A lifting table needs a member along each long side of its two motor boxes, to join them and carry the top between them. From the middle of its length, the boxes offer M6 threads at ±380 and ±490, 22 mm below the top's underside. The wooden top has M6 inserts at -300, 0 and 300, on a line 10 mm out from the boxes' faces. Up to 700 N may rest on the top, shared by two such members, and the top must stay flat for a small wheeled device. At 220 on one side of the middle a cable must cross, with a moulded plug 20 x 12. Nothing may hang lower than the boxes, 45 mm. Hands reach underneath. Yearly need: 600.

Taking the worst case as 350 N at the middle of a 760 mm span, the moment is 350 x 760 / 4 = 66.5 N m. A 40 x 20 x 2 steel tube on edge sees about 50 MPa at its weakest section, where the middle screw passes, and sags about 0.4 mm. It is 1070 long, so it reaches past the outer screws.

A closed tube hides its screws. Each screw therefore has a small hole in the wall it clamps, 6.6 toward the boxes and 7.5 toward the top, and a 12 mm hole opposite that lets head and key through. The plug's diagonal is about 23, so the cable hole is 25 through both sides. Once the plug is through, a slit rubber grommet, 25 x 19 for a 2 mm wall, goes into each side, so that the steel can't chafe the cable.

Tube needs only a saw and a drill jig. The edges of the access holes and of the sawn ends are broken by 0.3 mm for fingers, which the program doesn't draw, and the rail is powder coated.

The part in OpenSCAD (millimetres):

```openscad
// Rail. The origin is the tube's middle, 20 below the top's underside. Its -y wall lies on the motor housings; the screws go in through the larger holes.

$fn = 96;

TOP_Z = 746;  // the rim's lower edge, at a desk's height
CORE_RECESS = 4;
CORE_Z = TOP_Z + CORE_RECESS;
LEG_X = 500;
HOUSING_H = 45;
HOUSING_Z = CORE_Z - HOUSING_H;
FRAME_BOLT_Z = HOUSING_Z + 23;
RAIL_BOLTS = [10, 120];
RAIL_L = 1070;
RAIL_W = 20;
RAIL_H = 40;
RAIL_WALL = 2;
RAIL_R = 3;
RAIL_Z = CORE_Z - RAIL_H / 2;
RAIL_TOP_BOLTS = [-300, 0, 300];
ACCESS_D = 12;
RAIL_HOLE = 25;  // passes the moulded plugs, RJ45 and C7
RAIL_HOLE_X = 220;
TOP_BOLT_HOLE = 7.5;

// Holes down from z = 0; without a depth, right through.
module holes(points, d, depth = 0) {
    for (p = points)
        translate([p[0], p[1], depth > 0 ? -depth : -200])
            cylinder(d = d, h = depth > 0 ? depth : 400);
}

module rounded_rectangle(w, h, r) {
    offset(r = r)
        square([w - 2 * r, h - 2 * r], center = true);
}

module box_tube(w, h, wall, r) {
    difference() {
        rounded_rectangle(w, h, r);
        rounded_rectangle(w - 2 * wall, h - 2 * wall, r - wall);
    }
}

CLEARANCE = 6.6;  // M6
RAIL_SIDE_BOLTS = [for (s = [-1, 1], x = RAIL_BOLTS) s * (LEG_X - x)];
RAIL_BOLT_Z = FRAME_BOLT_Z - RAIL_Z;
eps = 0.01;

side = [for (x = RAIL_SIDE_BOLTS) [x, RAIL_BOLT_Z]];
top = [for (x = RAIL_TOP_BOLTS) [x, 0]];

difference() {
    rotate([90, 0, 90])
        linear_extrude(height = RAIL_L, center = true)
            box_tube(RAIL_W, RAIL_H, RAIL_WALL, RAIL_R);

    rotate([90, 0, 0]) {
        holes(side, CLEARANCE);
        holes(side, ACCESS_D, RAIL_W / 2 + eps);
        holes([[RAIL_HOLE_X, 0]], RAIL_HOLE);
    }
    holes(top, TOP_BOLT_HOLE);
    holes(top, ACCESS_D, RAIL_H / 2 + eps);
}
```
